A dial pressure gauge for water and compressed air up to 60 °C needs a sensing element, 200,000 a year, that moves a link pivot about 2 mm as pressure rises from 0 to 1.6 MPa, and that still reads correctly after 1.2 MPa all day and brief peaks of 1.75 MPa. Seen from the dial, with angles anticlockwise from three o'clock about the pointer's axis, its fixed end enters a brass pocket tangentially at 20 mm radius and 250 degrees, and its free end enters a brass cup tangentially at 20 mm and 25 degrees; both are straight 8.7 x 2.6 mm ovals, long side parallel to the axis, the pocket about 3 mm deep with a 1.2 mm pressure port in its floor, the cup lapping 2.75 mm. The cup carries the link pivot 20.6 mm right of the axis and 3.2 mm above it, and the space between 17.5 and 25.5 mm radius is free over the left and top.

The element must move 2 mm without a sliding seal and spring back after 1.75 MPa. A flat oval tube bent to a C does this: pressure swells the oval and the C opens. I use hard-drawn phosphor bronze, bent and then stress relieved in batches.

The section is 8.5 x 2.4 mm, which leaves 0.1 mm for solder all round in the pocket and cup. The 0.35 mm wall leaves a bore 1.7 mm wide, so the 1.2 mm port opens fully into it.

The C has a mean radius of 20 mm over 225 degrees. I expect its end to turn 4.25 degrees at 1.6 MPa about the arc's centroid, 27.7 mm from the link pivot: 27.7 x 0.074 = 2.05 mm. I estimate 285 MPa in the wall there, so 285 x 1.75 / 1.6 = 312 MPa at the peak, against a yield strength of about 500 MPa, above which the C would stay partly open. Both figures must be tested.

The ends run straight for 2 and 3.2 mm, because the pocket and cup are straight.

The part in CadQuery (millimetres):

```python
"""Bourdon tube."""

import math

import cadquery as cq

TUBE_R = 20
TUBE_W = 8.5
TUBE_H = 2.4
TUBE_WALL = 0.35
ROOT_ANGLE = 250
TUBE_SWEEP = 225
ROOT_L = 2
TIP_L = 3.2
TIP_ANGLE = ROOT_ANGLE - TUBE_SWEEP


def polar(radius, angle):
    a = math.radians(angle)
    return cq.Vector(radius * math.cos(a), radius * math.sin(a), 0)


ROOT_AT = polar(TUBE_R, ROOT_ANGLE) + polar(ROOT_L, ROOT_ANGLE + 90)
TIP_AT = polar(TUBE_R, TIP_ANGLE) + polar(TIP_L, TIP_ANGLE - 90)

arc_start = polar(TUBE_R, ROOT_ANGLE)
arc_middle = polar(TUBE_R, ROOT_ANGLE - TUBE_SWEEP / 2)
arc_end = polar(TUBE_R, TIP_ANGLE)

path = (
    cq.Workplane("XY")
    .moveTo(ROOT_AT.x, ROOT_AT.y)
    .lineTo(arc_start.x, arc_start.y)
    .threePointArc(arc_middle, arc_end)
    .lineTo(TIP_AT.x, TIP_AT.y)
    .wire()
)

tube = (
    cq.Workplane(cq.Plane(ROOT_AT, (0, 0, 1), polar(1, ROOT_ANGLE - 90)))
    .slot2D(TUBE_W, TUBE_H)
    .slot2D(TUBE_W - 2 * TUBE_WALL, TUBE_H - 2 * TUBE_WALL)
    .sweep(path)
)

result = tube
```
